Design the block that carries a camera up and down inside a focus rail. Datum: the lead screw's axis.

- Guides: two 8 mm rods at ±13 mm, level with the screw. They run in four bronze sleeves, 12 mm outside and 12 mm long, pressed into this part.
- Drive: a nut with a 10.2 mm barrel and a flange 22 x 10.5 x 3.5 mm, held by two M3 cap screws 16 mm apart. The flange's long side runs front to back.
- Room: a channel 42 mm wide, its floor 8 mm behind the axis, with a groove 17 mm wide down to 12 mm. A cover lies 12.5 mm in front. The channel's walls end 5 mm in front, which leaves a slit each side.
- Output: a camera carriage, 49.1 mm wide inside, is screwed on through both slits, 9 mm in front of the axis, with screws 3 and 17 mm above the slider's middle.
- End stops are 140.4 mm apart, and 100 mm of travel is needed.
- Load: 4 kg, 59.5 mm in front of the axis, at up to 10 mm/s.
- Yearly need: 40.

The overhung camera tries to tilt the slider, so the sleeves should be as far apart as the travel allows. Stops 140.4 mm apart less 100 mm of travel leave a body of 40 mm with 0.2 mm at each end. With a sleeve at each end their centres are 28 mm apart, and each pair takes 39 N x 59.5 / 28 = 83 N.

I mill it from 6061 and cut the sleeve seats and the nut's seat in one set-up, because rods and screw must run parallel.

The body is 41 mm wide and reaches 7.5 mm back. The nut's rear screw sits 8 mm behind the axis, so a rib 11 mm wide runs back to 11.5 mm, inside the groove, and leaves 2 mm behind the thread.

A slot 7 mm deep in the lower end hides the 3.5 mm flange and the 3 mm screw heads. Wings 6 mm thick, 49 mm across, pass through the slits and carry the M3 threads for the carriage.

CAD program (build123d, mm):

```python
"""Slider."""

import math
from build123d import *

PITCH = {2: 0.4, 3: 0.5, 4: 0.7, 5: 0.8, 6: 1, 8: 1.25}
DRILL_POINT = 118
LEAD_IN = 0.3
ROD_X = 13
BUSH_D = 12
SLIDER_W, SLIDER_L, SLIDER_FRONT, SLIDER_BACK = 41, 40, -12, 7.5
WING_SPAN, WING_T, WING_SCREW_Z, WING_THREAD_L, HUMP_W, HUMP_BACK = 49, 6, 7, 6, 11, 11.5
NUT_PITCH = 16
NUT_BORE, NUT_SLOT_W, NUT_SLOT_D, NUT_THREAD_L = 10.3, 11, 7, 8
CARRIAGE_RISE = 10
HANG = (Align.CENTER, Align.CENTER, Align.MAX)
UP = (0, 0, 1)
DOWN = (0, 0, -1)
RIGHT = (1, 0, 0)
BACK = (0, 1, 0)


def tan(degrees):
    return math.tan(math.radians(degrees))


def facing(at, out, across=None):
    """The place on a face at `at` whose z points out of it."""
    return Location(Plane(at, z_dir=out, x_dir=across or (RIGHT if out[0] == 0 else BACK)))


def block(x0, x1, y0, y1, z0, z1, mode=Mode.ADD):
    with Locations(((x0 + x1) / 2, (y0 + y1) / 2, (z0 + z1) / 2)):
        Box(abs(x1 - x0), abs(y1 - y0), abs(z1 - z0), mode=mode)


def bored(d, depth, lead_in=0):
    """A flat-bottomed hole, with a chamfer at its mouth."""
    Cylinder(d / 2, depth, align=HANG, mode=Mode.SUBTRACT)
    if lead_in:
        Cone(d / 2, d / 2 + lead_in, lead_in, align=HANG, mode=Mode.SUBTRACT)


def drilled(d, depth):
    """A blind hole that ends in the drill's point."""
    bored(d, depth)
    with Locations((0, 0, -depth)):
        Cone(0, d / 2, d / 2 / tan(DRILL_POINT / 2), align=HANG, mode=Mode.SUBTRACT)


def tap_drill(d, pitch=None):
    return round(round((d - (pitch or PITCH[d])) / 0.05) * 0.05, 2)


def tapped(d, depth, pitch=None):
    """A blind thread, drilled two pitches deeper."""
    drilled(tap_drill(d, pitch), depth + 2 * (pitch or PITCH[d]))
    bored(d, depth)


def at_height(spots, z, out=UP):
    return [facing((x, y, z), out) for x, y in spots]


WING_Y = SLIDER_FRONT + WING_T / 2

with BuildPart() as slider:
    block(-SLIDER_W / 2, SLIDER_W / 2, SLIDER_FRONT, SLIDER_BACK, -SLIDER_L / 2, SLIDER_L / 2)
    block(-HUMP_W / 2, HUMP_W / 2, SLIDER_BACK, HUMP_BACK, NUT_SLOT_D - SLIDER_L / 2, SLIDER_L / 2)
    block(-WING_SPAN / 2, WING_SPAN / 2, SLIDER_FRONT, SLIDER_FRONT + WING_T, -SLIDER_L / 2, SLIDER_L / 2)
    block(-NUT_SLOT_W / 2, NUT_SLOT_W / 2, SLIDER_FRONT, HUMP_BACK, -SLIDER_L / 2, NUT_SLOT_D - SLIDER_L / 2, Mode.SUBTRACT)
    for s in (-1, 1):
        with Locations(*at_height([(-ROD_X, 0), (ROD_X, 0)], s * SLIDER_L / 2, (0, 0, s))):
            bored(BUSH_D, SLIDER_L, LEAD_IN)
    with Locations(facing((0, 0, NUT_SLOT_D - SLIDER_L / 2), DOWN)):
        bored(NUT_BORE, SLIDER_L)
        with GridLocations(1, NUT_PITCH, 1, 2):
            tapped(3, NUT_THREAD_L)
    with Locations(*[facing((s * WING_SPAN / 2, WING_Y, CARRIAGE_RISE + k * WING_SCREW_Z), (s, 0, 0)) for s in (-1, 1) for k in (-1, 1)]):
        tapped(3, WING_THREAD_L)

result = slider.part
```
